- Hangs a video transmitter board behind the camera of a racing quadcopter. The board must pull out by hand after a crash.
- Positions are (y, z) in mm, from the craft's centre and the floor.
- It sits between two side plates, 18 mm apart inside and 2 mm thick.
- A hexagon standoff, 3.5 mm across flats, with flats at top and bottom, joins the plates at (-15.5, 48.6).
- Both plates have a 1.6 mm hole at (-12.6, 47.3) for keeping this piece upright.
- Board: 14 mm wide, 0.8 mm thick, 1.6 g; front face at y = -16.4, top edge at z = 45.6. It is pushed in from below. An aerial socket on its rear face starts 3.2 mm below the top edge.
- A foam tongue, 11 mm wide and 1 mm thick, is stuck to the board's front up to its top edge.
- The camera in front tilts about (-29.5, 41.5); its rear corners sweep a radius of 11.2 mm.
- Crash: 100 g. 300 a year.

At 100 g the board pulls with 0.0016 x 981 = 1.6 N, so a light grip should do; the pull-out force is still to be tested. The slot is 0.1 mm tight on the board, but that alone would depend on the print's scatter. So the foam backs it up: its recess leaves 0.5 mm for the 1 mm tongue.

The pocket takes the top 3 mm of the board, and a 0.5 mm chamfer at its mouth leads board and foam in. The piece is sintered PA12, built on end so that the pocket's thin walls bend along the layers.

The standoff holds the plates 18 mm apart. Sintering can leave the holder some 0.3 mm over; with a body of the full 18 mm, the plates would then rest on plastic and not on the standoff. So the body is 17.7 mm long, 0.15 mm short of each plate, which leaves it hardly any room to slide. A hexagon hole, 3.4 mm across flats, presses onto the standoff. That fit alone would leave the angle to the standoff, which can turn on the screws at its ends, so a 1.4 mm dowel on each side enters the plates' holes by 1.2 mm and stops the holder from turning.

The part in CadQuery (millimetres):

```python
"""Transmitter holder. Drawn flat: x here is the craft's y, y is its height z, and z runs across the craft from the inner face of the right side plate. The holder is pushed onto the standoff along this last axis."""

import math
import cadquery as cq

CAGE_W = 18
END_ROOM = 0.3                                           # sintering can leave the body that much over, and the plates must rest on the standoff
STANDOFF_AF = 3.5
STANDOFFS = [(-26.8, 27.3), (-15.5, 48.6), (3.5, 44.5)]
SLIP, GRIP = 0.2, 0.1                                    # printed pieces are that much loose or tight
HOLDER = [(-12.8, 53.3, 0.5), (-18, 53.3, 0.8), (-20.4, 50.2, 1.5), (-19.4, 48, 1.5), (-17.9, 46.6, 1), (-17.9, 42.6, 0.3), (-14.5, 42.6, 0.3), (-11.7, 46, 2), (-11.5, 51, 1.5)]
VTX_W = 14
VTX_T = 0.8
VTX_Y = -16.4
VTX_TOP = 45.6
DOWEL_AT = (-12.6, 47.3)
DOWEL_D = 1.4
DOWEL_L = 1.2
INSULATOR = (13, 9, 1)
WEDGE_W, WEDGE_SQUEEZE = 11, 0.5                         # a tongue of this foam runs up into the pocket and keeps the board tight there
LEAD_IN = 0.5                                            # chamfer at the mouth of that pocket


def outline(plane, corners):
    """A closed wire on the workplane through corners (x, y, radius)."""
    points, bends = [cq.Vector(x, y) for x, y, _ in corners], []
    for k, (point, (_, _, radius)) in enumerate(zip(points, corners)):
        back, ahead = ((points[(k + step) % len(points)] - point).normalized() for step in (-1, 1))
        half = back.getAngle(ahead) / 2
        leg = radius / math.tan(half)
        bends.append((point + back * leg, point + (back + ahead).normalized() * (radius / math.sin(half) - radius), point + ahead * leg))
    wire = plane.moveTo(bends[-1][2].x, bends[-1][2].y)
    for start, middle, end in bends:
        wire = wire.lineTo(start.x, start.y).threePointArc((middle.x, middle.y), (end.x, end.y))
    return wire.close()


holder = (
    outline(cq.Workplane("XY", origin=(0, 0, END_ROOM / 2)), HOLDER)
    .moveTo(*STANDOFFS[1])
    .polygon(6, (STANDOFF_AF - GRIP) / math.cos(math.pi / 6))
    .extrude(CAGE_W - END_ROOM)
)

wedge_t = VTX_T / 2 + INSULATOR[2] - WEDGE_SQUEEZE
pocket = (
    cq.Workplane("XZ", origin=(VTX_Y + VTX_T / 2, VTX_TOP, CAGE_W / 2))
    .rect(VTX_T - GRIP, VTX_W - GRIP)
    .extrude(VTX_W)
    .moveTo(-wedge_t / 2, 0)
    .rect(wedge_t, WEDGE_W + SLIP)
    .extrude(VTX_W)
)
holder = holder.cut(pocket)

mouth = holder.faces("<Y").val().innerWires()[0]
holder = holder.newObject(mouth.Edges()).chamfer(LEAD_IN)

dowel = (
    cq.Workplane("XY", origin=(*DOWEL_AT, -DOWEL_L))
    .circle(DOWEL_D / 2)
    .extrude(CAGE_W + 2 * DOWEL_L)
)

result = holder.union(dowel)
```
